Running surface for the drive wheels of an indoor automated vehicle, on smooth concrete with expansion joints. Yearly need is 800.

The wheel must be 150 mm across and 50 mm wide. The tread goes on a primed aluminium rim; measure from the rim's inner end face.
- The rim is 134 mm across and 50 mm wide, with a 1 mm chamfer at both ends.
- It has three grooves, 4 mm wide with a 132 mm floor, starting at 7, 23 and 39 mm. The surface between them is knurled.
- Its wall is only 3 mm thick, and 2 mm under the grooves, so it needs support against any pressure in the making.

Each wheel carries 4.9 kN at most and 2.9 kN continuously, pulls with up to 605 N, and often turns on the spot. The tread stays on its rim for life; worn wheels are exchanged whole.

The tread has to grip, ride over joints and never leave the rim. Rubber cured directly on the primed metal needs no separate gluing step, but it is too soft for the highest load. Cast polyurethane bonds to its own primer in the same way. It is poured round the rim and cured in a hot mould, and a plug in the rim's bore centres the rim and backs its thin wall.

The diameters leave a layer 8 mm thick. It fills the three grooves 1 mm deeper, and these ribs hold it sideways if the bond weakens. It also covers the rim's end chamfers. The pull enters the bond only above the patch that touches the floor: 605 N over some 20 mm by 42 mm is 0.7 MPa, and a sound bond holds several.

Both outer edges have a 4 mm radius, so that they do not tear when the wheel scrubs round on the spot. That leaves 42 mm of flat width, which carries 117 N per millimetre at the highest load. Rubber is too soft for that: a solid rubber tyre of this size carries about 3 kN at walking pace, so 4.9 kN is some 60% too much. The tread is therefore cast polyurethane of about 93 Shore A, on a primer for polyurethane. Wear and warming at that load are still to be tested.

The model, in CadQuery:

```python
"""Tread, of cast polyurethane, about 93 Shore A, on a primer for polyurethane."""

import cadquery as cq

WHEEL_D, WHEEL_W, TREAD_EDGE_R = 150, 50, 4
RIM_D = 134
RIM_EDGE = 1
RIM_GROOVE_D, RIM_GROOVE_W, RIM_GROOVES = 132, 4, (7, 23, 39)  # they key the tread

tread = (
    cq.Workplane("XZ")
    .moveTo(RIM_D / 2 - RIM_EDGE, 0)
    .lineTo(WHEEL_D / 2 - TREAD_EDGE_R, 0)
    .tangentArcPoint((TREAD_EDGE_R, TREAD_EDGE_R))
    .lineTo(WHEEL_D / 2, WHEEL_W - TREAD_EDGE_R)
    .tangentArcPoint((-TREAD_EDGE_R, TREAD_EDGE_R))
    .lineTo(RIM_D / 2 - RIM_EDGE, WHEEL_W)
    .lineTo(RIM_D / 2, WHEEL_W - RIM_EDGE)
    .lineTo(RIM_D / 2, RIM_EDGE)
    .close()
    .revolve(360, (0, 0), (0, 1))
)

for z in RIM_GROOVES:
    tread = tread.union(
        cq.Workplane("XY", origin=(0, 0, z))
        .circle(RIM_D / 2)
        .circle(RIM_GROOVE_D / 2)
        .extrude(RIM_GROOVE_W)
    )

result = tread
```
